This closes the cable box at the back of a robot's base against dust and carries the robot's main plug outside and a loaded tray of about 1 kg inside; all three come out together when cells are changed. From the centre of the box's mouth, which is 124 wide and 100 high, the box has M5 threads on 134 x 114 mm in a face 150 wide, with a 1 mm gasket between; the plug's housing needs an 86 x 72 window and M5 screws on 110 x 65, both centred 2 mm up, and its flange is 124 x 90. The tray is held from inside by two M4 screws at 46.5 mm either side and 35 mm down, and 400 a year are wanted.

The lid is a flat plate that has to hold threads. I take 6 mm aluminium 5052: it doesn't rust where paint is scratched, and 6 mm gives an M5 screw six turns, so no nuts or inserts are needed behind the plug.

The outline is 148 x 128 mm, which covers the mouth by 12 to 14 mm all round and puts the gasket and screws on that land. Outline, window and holes are laser cut; the threads are then drilled and tapped.

Four 5.5 mm holes take the lid's screws. The M5 threads for the plug stand 9.5 mm clear of the window. The M4 threads for the tray are closest to it, with 3 mm of metal between. They go right through, but the plug's flange covers them from outside, so they open no way for dust.

CAD program (OpenSCAD, mm):

```openscad
// Box lid.

$fn = 96;
eps = 0.01;

CLEAR_M5 = 5.5;

function four(u, v, u0 = 0, v0 = 0) =
    [[u0 - u, v0 - v], [u0 + u, v0 - v], [u0 + u, v0 + v], [u0 - u, v0 + v]];

function pair(u, v = 0) = [[-u, v], [u, v]];

BOX_MID = 74;
LID_BOLTS = four(67, 57);
LID = [74, 64];  // half width, half height
LID_R = 6;
LID_T = 6;
PLUG_Z = 2;
LID_WINDOW = [43, 36];  // half width, half height
LID_WINDOW_R = 4;
PLUG_BOLTS = four(55, 32.5, 0, PLUG_Z);
TRAY_Z = 27;
TRAY_BOLTS = pair(46.5, TRAY_Z + 12 - BOX_MID);

module oblong(half, r) {
    offset(r = r)
        square(2 * [half.x - r, half.y - r], center = true);
}

module holes(spots, d, depth) {
    for (p = spots)
        translate([p.x, p.y, -eps])
            cylinder(d = d, h = depth + 2 * eps);
}

difference() {
    linear_extrude(LID_T)
        oblong(LID, LID_R);

    translate([0, PLUG_Z, -eps])
        linear_extrude(LID_T + 2 * eps)
            oblong(LID_WINDOW, LID_WINDOW_R);

    holes(LID_BOLTS, CLEAR_M5, LID_T);
    holes(PLUG_BOLTS, 5, LID_T);
    holes(TRAY_BOLTS, 4, LID_T);
}
```
